The push rod of a track trolley telescopes: a 16 mm tube slides in a 22 mm sleeve, and this part, fixed on the sleeve's end, must lock them by hand with an M5 cam lever and a thumb nut. The lock holds a push of 30 N along the rod, and when someone leans 100 N on the handle with the rod level and fully out, the inner tube presses down on the part with about 900 N, centred some 12 mm beyond the sleeve's end. It is used with gloves, in rain and frost, 40 a year.

Clamping needs a ring that can close, while the joint to the sleeve must stay round. The collar does both in one piece, 44 mm long: one half, bored 22.4 mm, is bonded over the sleeve, and the other, bored 16.2 mm, grips the tube.

A lengthwise slit, 2 mm wide, lets the gripping half close. A cross slit frees it from the bonded half, but only on the upper side. The underside stays whole because leaning presses there: 900 N at about 9 mm bends the remaining half ring to roughly 19 MPa, against some 45 for PA12. So the lever belongs on top whenever the rod is leaned on.

The bolt passes through a lug 14 mm above the tube's axis, with round flat seats for lever and nut.

Slits, lug and stepped bore would take several set-ups to mill. Sintered PA12 makes them in one go without a tool, which suits 40 a year, and it flexes without cracking. The outside is 29 mm across, leaving 3.3 mm of wall over the sleeve.

CAD program (FreeCAD, mm):

```python
"""Rod collar. Bonded on the sleeve's end, which lies at z = 0; its slit half grips the lower tube. -x is its top."""

import FreeCAD as App
import Part
from FreeCAD import Vector

CLEAR = {3: 3.4, 4: 4.5, 5: 5.5, 6: 6.6, 8: 9}
ROD_D = 16
SLEEVE_D = 22
COLLAR_D = 29
COLLAR_L = 22
COLLAR_BOLT_Z = 14
COLLAR_LUG = 9
FAR = Vector(0, 1, 0)
SIDES = (-1, 1)

collar = Part.makeCylinder(COLLAR_D / 2, 2 * COLLAR_L, Vector(0, 0, -COLLAR_L))
collar = collar.makeChamfer(1.5, [e for e in collar.Edges if isinstance(e.Curve, Part.Circle)])

# lug with a round end about the bolt
x, y, z = -COLLAR_BOLT_Z, -COLLAR_LUG, -COLLAR_L / 2 - 1
r = 14 / 2
low, high = Vector(x, y, z - r), Vector(x, y, z + r)
low_in, high_in = Vector(0, y, z - r), Vector(0, y, z + r)
outline = Part.Wire([
    Part.LineSegment(low, low_in).toShape(),
    Part.LineSegment(low_in, high_in).toShape(),
    Part.LineSegment(high_in, high).toShape(),
    Part.Arc(high, Vector(x - r, y, z), low).toShape(),
])
lug = Part.Face(outline).extrude(FAR * (2 * COLLAR_LUG))
collar = collar.fuse(lug).removeSplitter()

# bores of tube and sleeve
collar = collar.cut(Part.makeCylinder(ROD_D / 2 + 0.1, 2 * COLLAR_L, Vector(0, 0, -COLLAR_L)))
collar = collar.cut(Part.makeCylinder(SLEEVE_D / 2 + 0.2, COLLAR_L))

# slits
collar = collar.cut(Part.makeBox(COLLAR_D, 2, COLLAR_L, Vector(-COLLAR_D, -1, -2 - COLLAR_L)))
collar = collar.cut(Part.makeBox(COLLAR_D, COLLAR_D, 1.5, Vector(-COLLAR_D, -COLLAR_D / 2, -2 - 1.5)))

# bolt hole
collar = collar.cut(Part.makeCylinder(CLEAR[5] / 2, 2 * COLLAR_D, Vector(x, -COLLAR_D, z), FAR))
for s in SIDES:  # seats of lever and nut
    collar = collar.cut(Part.makeCylinder(17 / 2, COLLAR_D, Vector(x, s * COLLAR_LUG, z), Vector(0, s, 0)))

result = collar.removeSplitter()
Part.show(result)
```
